- Seals the foot of a 16 mm air cylinder and holds the rubber stop on which the piston lands. Heights are from the base.
- Body: an 18 mm bore up to a step at 3.9, then a cone from 17.6, which squeezes the O-ring as it goes in, to a 17 mm seat from 5.1 to 14.5. An 18 x 1 circlip, with its upper face at 2.5, keeps the plug in.
- O-ring: 14 x 1.5.
- Rubber stop: a ring 11.8 outside, 4.5 inside and 4 thick. The piston squeezes it by 0.2 mm and comes to rest at 14.3.
- Air enters through a 5 mm port in the side wall, centred at 12, and must reach the piston freely.
- Load: 6 bar, which is 136 N on the circlip.
- The plug has to come out from below for new seals.
- Quantity: 1,500 a year.

With 136 N to carry, 6061-T6 is ample and light. Seat, O-ring groove and rubber pocket are turned in one chucking, the outer face and its thread in a second.

A flange of 17.95 x 1.2 mm rests on the circlip. It has 0.2 mm of play under the body's step, so the circlip always springs into its groove. The 16.95 mm body ends 1 mm below the air port, and the O-ring on its 14.6 mm root is squeezed by 20%.

Above that the plug narrows to 13.5 mm, which leaves a 1.75 mm ring for the air. The rubber is pressed into a pocket of 11.4 mm, 2.8 deep, and needs no glue. The pocket's rim stays 1 mm below the piston. An M4 thread in the outer face takes a puller.

The model, in build123d:

```python
"""Base plug, upright, with z = 0 at its outer face, 2.5 above the base.

The piston drives an arm through a toggle. The sizes of the toggle's pins, rollers, link and crank
serve here only to find how low the piston comes to rest.
"""

from math import cos, radians, sin, sqrt, tan
from build123d import *

edge_break = 0.3
drill_point = 140
pin_play = 0.03  # between a ground pin and its bush or needle cage
tap_room = 1.3  # drilled beyond a blind thread
bush_play = 0.05  # the press and the m6 pin leave 0.03 to 0.04 of it
roller_gap = 0.02  # between a roller and its track
pivot_x, pivot_z = -12, 103.5
crank = 10.5
over_centre = 0.15  # the rod pin rises this far past dead centre and locks the arm
opening = 105
lost_motion = (bush_play + 3 * pin_play) / 2 + roller_gap  # of pivot, knee, rod eye, needles and track
link_spring = 0.06  # what pins, rollers and head give at 8 Nm, at about 13 kN/mm
link_span = -pivot_x + lost_motion + link_spring
rod_pin_rise = crank + over_centre
rod_pin_z = pivot_z + rod_pin_rise
open_knee_x, open_knee_z = pivot_x + crank * sin(radians(opening)), pivot_z + crank * cos(radians(opening))
stroke = rod_pin_z - open_knee_z + sqrt(link_span**2 - open_knee_x**2)
fork_l = 12
rod_l = 43.5
piston_l = 19
piston_top = rod_pin_z - fork_l - rod_l
piston_z = piston_top - piston_l
clip_t = 1
clip_z = 1.5
plug_bore = 17
plug_d, plug_l = 16.95, 6
plug_flange_d, plug_flange_t = 17.95, 1.2
plug_z = clip_z + clip_t  # the air holds the plug on the circlip
plug_groove = (14.6, 2.9, 2)  # O-ring 14 x 1.5
plug_boss_d = 13.5
puller_d, puller_pitch, puller_depth = 4, 0.7, 4.5
bumper_t = 4
bumper_seat_d, bumper_seat_depth = 11.4, 2.8
bumper_squeeze = 0.2  # under the 86 N of opening, at about 450 N/mm; the piston rests on the rubber, 1 mm clear of the rim
bumper_z = piston_z - stroke + bumper_squeeze - bumper_t
plug_h = bumper_z + bumper_seat_depth - plug_z
ON_BASE = (Align.CENTER, Align.CENTER, Align.MIN)
HANGING = (Align.CENTER, Align.CENTER, Align.MAX)


def point_length(d, angle=drill_point):
    """Length of a drill's point."""
    return d / 2 / tan(radians(angle / 2))


def drilling(d, depth, core_d=None, core_depth=None, mouth=edge_break, pointed=True):
    """What a chamfered blind hole takes away below z = 0; a thread has a deeper core hole."""
    core_d, core_depth = core_d or d, core_depth or depth
    with BuildPart() as hole:
        Cylinder(d / 2, depth, align=HANGING)
        Cylinder(core_d / 2, core_depth, align=HANGING)
        if pointed:
            with Locations((0, 0, -core_depth)):
                Cone(0, core_d / 2, point_length(core_d), align=HANGING)
        if mouth:
            Cone(d / 2, d / 2 + mouth, mouth, align=HANGING)
    return hole.part


def tapping(d, pitch, depth, **form):
    return drilling(d, depth, d - pitch, depth + tap_room, **form)


def groove_section(groove, reach_d):
    """Half section of a turned groove, from its root to the diameter reach_d."""
    root_d, start, width = groove
    with BuildSketch(Plane.XZ) as section:
        with Locations(((root_d + reach_d) / 4, start + width / 2)):
            Rectangle(abs(reach_d - root_d) / 2, width)
    return section.sketch


def rim(part, d, z):
    """The circular edge of diameter d at height z."""
    circles = part.edges().filter_by(GeomType.CIRCLE)
    return [e for e in circles if abs(e.radius - d / 2) < 1e-4 and abs(e.arc_center.Z - z) < 1e-4]


puller = tapping(puller_d, puller_pitch, puller_depth)
with BuildPart() as plug:
    Cylinder(plug_d / 2, plug_l, align=ON_BASE)
    Cylinder(plug_flange_d / 2, plug_flange_t, align=ON_BASE)
    chamfer(rim(plug, plug_d, plug_l) + rim(plug, plug_flange_d, 0), edge_break)
    Cylinder(plug_boss_d / 2, plug_h, align=ON_BASE)
    revolve(groove_section(plug_groove, plug_bore), Axis.Z, mode=Mode.SUBTRACT)
    with Locations((0, 0, plug_h)):
        Hole(bumper_seat_d / 2, bumper_seat_depth)
    chamfer(rim(plug, plug_boss_d, plug_h) + rim(plug, bumper_seat_d, plug_h), edge_break)
    with Locations(Rot(180, 0, 0)):
        add(puller, mode=Mode.SUBTRACT)

result = plug.part
```
